Each rotor of a small drone is driven through a right angle at 5 : 1. This gear sits on the rotor shaft and turns the propeller hub. Heights are in mm from the top face of the shaft's upper bush.

- Pinion: nylon, 9 teeth, module 0.3, 20 degrees, profile shift +0.3. It is radial, with its axis at -1.2 and its teeth between 5.8 and 8.4 from the shaft's axis. In service the mesh closes by up to 0.05.
- Backlash 0.1 mm; 5.1 mN m peak; up to 7,900 rpm.
- Shaft: knurled end 1.9 across, top at 4.8 when the rotor is lifted. The shaft's length must set the gear's height, without adjustment. Axial play over the bush: 0.13.
- Housing: free to a radius of 7.7, roof from 4.7 to 6, with a 4.6 mm hole.
- Hub: stands at 7.5 and is driven up to 10.4. A 1.4 mm screw holds it from above and reaches down to 6.7.
- 800,000 a year, without lubrication by the user.

At 5 : 1 the 9-tooth pinion needs 45 teeth. They stand under a disc 14.9 mm across, between radii of 6.5 and 7.35 mm, where the pinion's face covers them fully. The peak load is 5.1 / 6.9 = 0.74 N. Acetal runs dry on nylon and moulds precisely. One mould half forms teeth and bore together, so that they run true.

The teeth stand 0.05 mm higher than their true depth, which is what the mesh loses in service.

The bore is 1.84 mm, a press fit on the knurled end, and has a floor at 4.8 mm. The gear is pressed on until the shaft meets it, and nobody sets the height. The boss underneath then clears the bush by 0.13 mm.

Gear and neck are one piece. The 4 mm neck passes the roof and ends in a spigot with two flats, 3 mm apart, that drives the hub. Its top has the pilot for the screw. Five spokes in place of a full web keep the disc light.

The model, in build123d:

```python
"""Crown gear. Spoked wheel with its teeth underneath, and the white neck that drives the hub. The top face of the upper bush lies at z = 7.5."""

import math
from build123d import *

RIB_DRAFT = 0.5
SMALL, LARGE = 1.4, 1.7  # thread-forming screws
PILOT = {SMALL: 1.1, LARGE: 1.35}
MODULE, PINION_TEETH, CROWN_TEETH, SHIFT, BACKLASH, PRESSURE = 0.3, 9, 45, 0.3, 0.1, 20
RATIO = CROWN_TEETH / PINION_TEETH
MOTOR_Z = 6.3
CROWN_IN_R, CROWN_R, CROWN_RIM_R, CROWN_Z, CROWN_T = 6.5, 7.35, 7.45, 8.25, 1.2
CROWN_TIP = 1.17  # from the pinion's running axis to the tips of the crown's teeth: a contact ratio of 1.25
MESH_ALLOWANCE = 0.05  # the crown's teeth stand so much higher, because the motor's pad, heat and damp close the mesh in service
BUSH_L = 2
BUSH_Z = (0.7, 5.5)
END_FLOAT = 0.13  # the rotor is drawn as it runs, lifted by the teeth until the shaft's head bears; at rest it sinks, and the upper bush takes a push on the hub
SHAFT_END_D = 1.9
SHAFT_TOP = 12.3
NECK_D, NECK_FLATS, NECK_Z, SPIGOT_Z = 4, 3, 15, 17.9


def tan(degrees):
    return math.tan(math.radians(degrees))


def both(half):
    """A whole outline from its half on +x."""
    return [*half, *[(-p[0], *p[1:]) for p in reversed(half) if p[0]]]


def faceted(*rings):
    """A solid with straight sides from each ring of corners to the next."""
    return Solid.make_loft([Wire.make_polygon(ring) for ring in rings], ruled=True)


def peg(x, y, tip, root, d, draft=RIB_DRAFT):
    """An upright boss or core pin, d across at its tip and wider toward its root."""
    length = abs(root - tip)
    plane = Plane((x, y, tip), x_dir=(1, 0, 0), z_dir=(0, 0, root - tip))
    return Solid.make_cone(d / 2, d / 2 + length * tan(draft), length, plane) if draft else Solid.make_cylinder(d / 2, length, plane)


def pilot(x, y, mouth, depth, screw_d):
    """The cored hole for a thread-forming screw; its size holds at half its depth."""
    return peg(x, y, mouth + depth, mouth - math.copysign(0.1, depth), PILOT[screw_d] - abs(depth) * tan(0.7), 0.7)


def involute(angle):
    return math.tan(angle) - angle


PITCH_R = MODULE * PINION_TEETH / 2
BASE_R = PITCH_R * math.cos(math.radians(PRESSURE))


def half_tooth(r):
    """Half the angle that a tooth of the pinion takes at radius r."""
    return (math.pi / 2 + 2 * SHIFT * tan(PRESSURE)) / PINION_TEETH + involute(math.radians(PRESSURE)) - involute(math.acos(min(1, BASE_R / r)))


def crown_tooth():
    """At each radius the tooth is the rack that rolls on the pinion at that radius' speed."""
    axis_z = MOTOR_Z + MESH_ALLOWANCE

    def section(r):
        rolling = r / RATIO
        thick = 2 * rolling * (math.pi / PINION_TEETH - half_tooth(rolling)) - BACKLASH
        slope = math.tan(math.acos(BASE_R / rolling))
        edge = [(thick / 2 + (h - rolling) * slope, axis_z + h) for h in (CROWN_TIP, CROWN_Z - axis_z + 0.03)]
        return [(r, y, z) for y, z in both(edge)]
    return faceted(section(CROWN_IN_R), section(CROWN_R))


def neck_section(grow):
    with BuildSketch() as section:
        Circle(NECK_D / 2 + grow)
        Rectangle(NECK_D + 2, NECK_FLATS + 2 * grow, mode=Mode.INTERSECT)
    return section.sketch


def gear_windows():
    with BuildPart() as windows:
        with BuildSketch(Plane.XY.offset(CROWN_Z - 0.5)) as gaps:
            Circle(CROWN_IN_R - 0.4)
            Circle(3, mode=Mode.SUBTRACT)
            with PolarLocations(4.5, 5):
                Rectangle(5, 1.3, mode=Mode.SUBTRACT)
            fillet(gaps.vertices(), 0.5)
        extrude(amount=CROWN_T + 1)
    return windows.part


with BuildPart() as gear:
    add(peg(0, 0, CROWN_Z, CROWN_Z + CROWN_T, 2 * CROWN_RIM_R, 0))
    add(gear_windows(), mode=Mode.SUBTRACT)
    with PolarLocations(0, CROWN_TEETH):
        add(crown_tooth())
    add([peg(0, 0, BUSH_Z[1] + BUSH_L + END_FLOAT, CROWN_Z, 3.7, 20), peg(0, 0, NECK_Z, CROWN_Z, NECK_D + 0.04)])
    extrude(Plane.XY.offset(NECK_Z) * neck_section(0), amount=SPIGOT_Z - NECK_Z, taper=RIB_DRAFT)
    chamfer(gear.edges().group_by(Axis.Z)[-1], 0.3)
    add([peg(0, 0, SHAFT_TOP, 7, SHAFT_END_D - 0.06, 0), pilot(0, 0, SPIGOT_Z, -4.3, SMALL), peg(0, 0, CROWN_Z - 0.3, 7, SHAFT_END_D - 0.06, 30)], mode=Mode.SUBTRACT)

result = gear.part
```
